At up to 5,960 rpm this hollow shaft takes 0.072 N m from a small robot joint's motor to its strain wave gear, while a slow cable tube of 7.47 mm runs through it. Taking z = 0 at the rear bearing's rear face, two 10 x 15 x 4 mm ball bearings stand at z = 0 to 4 and 16 to 20 mm with a rotor sleeve of 10.03 mm bore between them; the gear's wave generator, bore 11 mm with a flat 5.13 mm from the axis, sits at 25.8 to 29.3, a 10 mm lip seal runs at about 30.5 inside a cap whose floor is at 32.9, and a sensor hub of 10.03 mm bore goes over the rear end from z = -6 to -3. The shaft enters from behind through a 14 mm hole in front of the front bearing, and bears 20 N of thrust either way; 1,500 a year.

Torque hardly matters here: 0.072 N m makes about 0.7 MPa in the wall. What counts is true seats and a surface that a seal can't wear, so the shaft is 42CrMo4, turned, drilled and milled soft, hardened through, and ground on journals, gear seat and seal land in one holding.

The bore is 8.2 mm, 0.365 mm clear of the tube, which leaves 0.9 mm of wall at the journals. These are 10.01 mm for a light press; between and behind them the shaft is 9.98 mm, so the bearings are tight only on the journals. An 11.6 mm shoulder stops the front bearing, and a 9.5 mm groove takes a snap ring behind the rear one.

The gear seat is 11.015 mm, a press fit, with a flat against slip. A 12.6 mm collar backs it and still passes the 14 mm hole. A 0.5 mm ramp opens the seal's lip, and the shaft ends 0.4 mm short of the cap's floor.

CAD program (FreeCAD, mm):

```python
"""Motor shaft. Hollow; in front of the bearings are the wave generator's seat with its flat, and the land for the cap's lip seal.
The solid's z = 0 is the shaft's rear end, 6 mm behind the brief's z = 0; the front is up."""

import FreeCAD as App
import Part
from FreeCAD import Vector

BOSS_H = 1.5
COVER_L = 21
HOUSING_L = 16
Z_COVER = BOSS_H
Z_HOUSING = Z_COVER + COVER_L
Z_BRIM = Z_HOUSING + HOUSING_L
EDGE, LEAD = 0.2, 0.3  # broken edges; lead-in chamfers
SHAFT_SEAL_BORE = 10
SEAL_RAMP = 0.5
FLEX_L = 13
CAM_BORE = 11
CAM_FLAT = 0.4
CAM_PRESS = 0.015
CAM_L = 3.5
CAM_COLLAR_D, CAM_COLLAR_L = 12.6, 0.8
Z_CAM = Z_BRIM + FLEX_L - 0.2 - CAM_L
COLLAR_D = 11.6
BEARING_BORE = 10
BEARING_W = 4
BEARING_FIT = 0.01
Z_REAR_BEARING, Z_FRONT_BEARING = Z_HOUSING - 0.5, Z_BRIM - 0.5
Z_SHAFT, SHAFT_BORE, SEAL_LAND_L = Z_REAR_BEARING - 6, 8.2, 3
SNAP_GROOVE_D = 9.5
SNAP_GROOVE_W = 0.9
JOURNAL_D = BEARING_BORE + BEARING_FIT
YOKE_LAND_D = BEARING_BORE - 0.02
REAR_JOURNAL_Z, FRONT_JOURNAL_Z, CAM_Z = Z_REAR_BEARING - Z_SHAFT, Z_FRONT_BEARING - Z_SHAFT, Z_CAM - Z_SHAFT
SEAT_END_Z, SEAL_LAND_Z = CAM_Z + CAM_L - LEAD, CAM_Z + CAM_L + EDGE  # a lead-in joins the two
SHAFT_L = SEAL_LAND_Z + SEAL_LAND_L


def half_section(*corners):
    """The face of a round piece, from its corners as (diameter, z)."""
    points = [Vector(d / 2, 0, z) for d, z in corners]
    return Part.Face(Part.makePolygon(points + points[:1]))


groove_z, shoulder_z = REAR_JOURNAL_Z - SNAP_GROOVE_W, FRONT_JOURNAL_Z + BEARING_W
land_z, collar_z, seat = REAR_JOURNAL_Z + BEARING_W, CAM_Z - CAM_COLLAR_L, CAM_BORE + CAM_PRESS
shaft = half_section(
    (SHAFT_BORE, 0), (YOKE_LAND_D - 2 * LEAD, 0), (YOKE_LAND_D, LEAD), (YOKE_LAND_D, groove_z), (SNAP_GROOVE_D, groove_z),
    (SNAP_GROOVE_D, REAR_JOURNAL_Z), (JOURNAL_D, REAR_JOURNAL_Z), (JOURNAL_D, land_z), (YOKE_LAND_D, land_z),
    (YOKE_LAND_D, FRONT_JOURNAL_Z), (JOURNAL_D, FRONT_JOURNAL_Z), (JOURNAL_D, shoulder_z), (COLLAR_D, shoulder_z),
    (COLLAR_D, collar_z), (CAM_COLLAR_D, collar_z), (CAM_COLLAR_D, CAM_Z), (seat, CAM_Z), (seat, SEAT_END_Z), (SHAFT_SEAL_BORE, SEAL_LAND_Z),
    (SHAFT_SEAL_BORE, SHAFT_L - SEAL_RAMP), (SHAFT_SEAL_BORE - SEAL_RAMP, SHAFT_L),
    (SHAFT_BORE + 2 * LEAD, SHAFT_L), (SHAFT_BORE, SHAFT_L - LEAD)).revolve(Vector(0, 0, 0), Vector(0, 0, 1), 360)
flat = Part.makeBox(CAM_BORE, CAM_BORE, SHAFT_L - CAM_Z, Vector(CAM_BORE / 2 - CAM_FLAT, -CAM_BORE / 2, CAM_Z))

result = shaft.cut(flat).removeSplitter()
Part.show(result)
```
